- Job: carry the upright swing pivot of one finger's sensing linkage on a data glove.
- Datum: the swing axis at the hand plate's flat top, z = 0; x points to the fingertip.
- Hand plate: two pegs, 2 mm across and 1.2 mm high, at x 3.5, y ±7; M2 threads at x −17, y ±3.4. Printed, so positions scatter by about 0.25 mm.
- Two flanged bearings 4 × 9 × 4 mm (flange 10.3 × 1) on the axis, stacked from z 0 to 8, flanges at the outer ends.
- A sensor lies under the axis. Its lead comes up behind the bearings with its plug on, 6.4 × 1.65 mm.
- Load: 800 N mm of sideways tilt on the bearings.
- Room: the next base's axis is 23.5 mm to the side; a yoke sweeps above z 8.8; a box starts behind x −29.
- 1,200 a year, worn indoors on sweaty hands.

The tilt puts 800 / 4 = 200 N on each bearing, about 8 MPa on its seat, which printed PA12 carries. At 1,200 a year no mould is needed.

- **Bore:** one straight bore, reamed in a single pass, lines up both bearings. The upper flange has 0.2 mm of room beneath it, so the print's scatter can't pinch the pair.
- **Body:** 35 × 21 mm and 4.5 mm thick. It rises to 7 mm only round the bearings, clear of the yoke.
- **Pegs:** one round hole of 2.3 mm locates the base. The other is a slot 2.7 mm long, in line with both pegs, and only stops it turning. The slot leaves 0.84 mm of wall to the nose above its lead-in.
- **Screws:** 2.4 mm holes let the pegs do the locating. The heads sink into counterbores.
- **Lead:** a slot 8.5 × 2.4 mm passes the plug.
- **Mass:** two pockets from below leave a 1.4 mm skin.

The part in CadQuery (millimetres):

```python
"""Finger base."""

import math
import cadquery as cq

F684_OUTSIDE, F684_WIDTH, F684_FLANGE, F684_LIP = 9, 4, 10.3, 1
M2_HEAD_ROOM = 4.4
LEAD_IN = 0.3
PRESS = 0.06
PRINTED_PLAY = 0.3
DECK, DECK_D, TAIL_T, TAIL_END, TAIL_R, BASE_W, NOSE_D = 7, 13.4, 4.5, -25, 5, 21, 20
FLOAT = 0.2  # under a swivel's upper flange, so that the print's scatter can't pinch the two bearings
BASE_SCREWS, BASE_SCREW_SEAT = ((-17, 3.4), (-17, -3.4)), 2.4
LEAD_SLOT, LEAD_SLOT_W = (-15, -6.5), 2.4  # the swing lead rises through its base here, plug first
PEG_D, PEG_H, PEG_SLOT = 2, 1.2, 2.7  # PEG_SLOT: the length of the second peg's hole
PEGGED_CLEAR = 2.4  # ISO 273 medium, for the M2 screws of a printed piece that its pegs locate
BASE_PEGS = ((3.5, 7), (3.5, -7))
WALL = 1.4


def turned(*profile):
    """A solid of revolution about z, through the points (r, z)."""
    return cq.Workplane("XZ").polyline(profile).close().revolve(360, (0, 0, 0), (0, 1, 0))


def flipped(room):
    return room.rotate((0, 0, 0), (1, 0, 0), 180)


def bore(d, depth, counter=0, counter_depth=0):
    """The room of a hole down from z = 0, with its lead-in and any counterbore."""
    mouth = [(counter / 2, 0), (counter / 2, -counter_depth)] if counter else []
    return turned((0, 0), *mouth, (d / 2 + LEAD_IN, -counter_depth), (d / 2, -counter_depth - LEAD_IN), (d / 2, -depth), (0, -depth))


def swivel_seats(body):
    """Two like bearings share one bore. The upper one's flange stands proud; the lower one lies flush."""
    upper = bore(F684_OUTSIDE - PRESS, DECK, F684_FLANGE + PRINTED_PLAY, FLOAT).translate((0, 0, DECK))
    lower = flipped(bore(F684_OUTSIDE - PRESS, F684_WIDTH, F684_FLANGE + PRINTED_PLAY, F684_LIP))
    return body.cut(upper).cut(lower)


def peg_holes(body, places):
    """A round hole locates the piece on its first peg. A slot along the line of both takes the second, which only keeps it from turning"""
    (x, y), (slot_x, slot_y) = places
    width, depth = PEG_D + PRINTED_PLAY, PEG_H + 0.3
    angle = math.degrees(math.atan2(slot_y - y, slot_x - x))
    middle = cq.Workplane("XY", origin=(slot_x, slot_y, 0))
    slot = middle.slot2D(PEG_SLOT, width, angle).extrude(depth)
    lead_in = middle.slot2D(PEG_SLOT + 2 * LEAD_IN, width + 2 * LEAD_IN, angle).extrude(LEAD_IN, taper=45)
    return body.cut(flipped(bore(width, depth)).translate((x, y, 0))).cut(slot.union(lead_in))


base = (
    cq.Workplane("XY")
    .moveTo(0, -NOSE_D / 2)
    .threePointArc((NOSE_D / 2, 0), (0, NOSE_D / 2))
    .lineTo(TAIL_END / 2, BASE_W / 2)
    .lineTo(TAIL_END, BASE_W / 2)
    .lineTo(TAIL_END, -BASE_W / 2)
    .lineTo(TAIL_END / 2, -BASE_W / 2)
    .close()
    .extrude(TAIL_T)
    .edges("|Z and <X")
    .fillet(TAIL_R)
    .faces(">Z")
    .edges()
    .chamfer(0.4)
    .union(turned((0, TAIL_T), (NOSE_D / 2 - 2, TAIL_T), (DECK_D / 2, DECK), (0, DECK)))
)
base = swivel_seats(base)
base = (
    base.copyWorkplane(cq.Workplane("XY", origin=(0, 0, TAIL_T)))
    .pushPoints(BASE_SCREWS)
    .cboreHole(PEGGED_CLEAR, M2_HEAD_ROOM, TAIL_T - BASE_SCREW_SEAT)
)
lead_slot = (
    cq.Workplane("XY", origin=(sum(LEAD_SLOT) / 2, 0, 0))
    .slot2D(LEAD_SLOT[1] - LEAD_SLOT[0], LEAD_SLOT_W)
    .extrude(DECK)
)
# lightening pockets
pockets = (
    cq.Workplane("XY")
    .pushPoints([(-9.5, way * 5.6) for way in (1, -1)])
    .rect(8, 6)
    .extrude(TAIL_T - WALL)
    .edges("|Z")
    .fillet(1.5)
)
base = base.cut(lead_slot).cut(pockets)

result = peg_holes(base, BASE_PEGS)
```
